- Inside a sealed disk drive, it presses a flat connector onto the rubber gasket round a window in the floor, and holds up the tail of a flexible circuit.
- Datum: the connector's centre, and the plane of the two screw seats.
- M2.5 screws at (−1, −11.5) and (1, 11.5).
- Connector flange: 8.4 × 16.4 mm, long side along y. The circuit's 0.1 mm foot lies between it and this part.
- Gasket and contacts push back with about 30 N. The gasket is squeezed 0.4 mm and must keep most of that.
- The circuit's tail stands upright in the plane x = −6, from y = −12 to 0, up to 10.3 mm above the seats.
- Warm, very clean air: no shedding, no fumes. 1,000,000 a year.

Stiffness between the screws decides this part. A flat plate 11 mm wide and 1.5 mm thick, spanning 23 mm in glass-filled PPS, would bow about 0.18 mm under 30 N and give away nearly half of the gasket's squeeze. A rib 1.4 mm wide and 4.5 mm high along one edge makes that section some 18 times as stiff, and the bow drops to about 0.01 mm.

PPS with 40% glass is stiff and gives off little in warm air. It is moulded, parted at the underside, with every wall standing along the pull.

On the other edge a wall 1.5 mm thick rises to 10.3 mm and backs the circuit's tail over its full height. A low cross wall joins the two sides near the middle. The screw holes are 2.7 mm.

CAD program (FreeCAD, mm):

```python
"""Flex bracket. Between its two screws it presses the feedthrough onto its gasket.

x and y are the drive's: the connector's centre lies at (-20, 38). The screw seats are at z = 0, and the part rises from them toward -z.
"""

import math

import FreeCAD as App
import Part
from FreeCAD import Vector

SHELF = 15.3
FLEX_X = -26
FLEX_Y = (26, 38)
BRACKET_T = 1.5
BRACKET_SCREWS = [(-21, 26.5), (-19, 49.5)]
BOARD_HOLE = 2.7


def oblong(x0, x1, y0, y1, radius=0, z=0):
    if not radius:
        corners = [(x0, y0), (x1, y0), (x1, y1), (x0, y1), (x0, y0)]
        return Part.makePolygon([Vector(x, y, z) for x, y in corners])
    r = radius
    up = Vector(0, 0, 1)
    return Part.Wire([
        Part.makeLine(Vector(x0 + r, y0, z), Vector(x1 - r, y0, z)),
        Part.makeCircle(r, Vector(x1 - r, y0 + r, z), up, 270, 360),
        Part.makeLine(Vector(x1, y0 + r, z), Vector(x1, y1 - r, z)),
        Part.makeCircle(r, Vector(x1 - r, y1 - r, z), up, 0, 90),
        Part.makeLine(Vector(x1 - r, y1, z), Vector(x0 + r, y1, z)),
        Part.makeCircle(r, Vector(x0 + r, y1 - r, z), up, 90, 180),
        Part.makeLine(Vector(x0, y1 - r, z), Vector(x0, y0 + r, z)),
        Part.makeCircle(r, Vector(x0 + r, y0 + r, z), up, 180, 270),
    ])


def prism(plan, z0, z1, taper=0):
    """The plan drawn from z0 to z1, narrowing by the taper."""
    x0, x1, y0, y1, radius = plan
    if not taper:
        return Part.Face(oblong(x0, x1, y0, y1, radius, z0)).extrude(Vector(0, 0, z1 - z0))
    inset = abs(z1 - z0) * math.tan(math.radians(taper))
    start = oblong(x0, x1, y0, y1, radius, z0)
    end = oblong(x0 + inset, x1 - inset, y0 + inset, y1 - inset, max(radius - inset, 0), z1)
    return Part.makeLoft([start, end], True, True)


(xa, ya), (xb, yb) = BRACKET_SCREWS
plate = prism((FLEX_X, xb + 4, ya - 5, yb + 4, 1.5), 0, -BRACKET_T)
ribs = [
    prism((FLEX_X, FLEX_X + 1.5, *FLEX_Y, 0.5), -BRACKET_T, 5 - SHELF, 0.6),
    prism((xb + 2.3, xb + 3.7, ya + 2, yb - 3, 0.5), -BRACKET_T, -6, 1),
    prism((FLEX_X + 1, xb + 3, FLEX_Y[1] - 3, FLEX_Y[1] - 1.8, 0), -BRACKET_T, -5, 1),
]
holes = [
    Part.makeCylinder(BOARD_HOLE / 2, 2 * SHELF, Vector(x, y, -SHELF))
    for x, y in BRACKET_SCREWS
]
result = plate.multiFuse(ribs).cut(holes).removeSplitter()
Part.show(result)
```
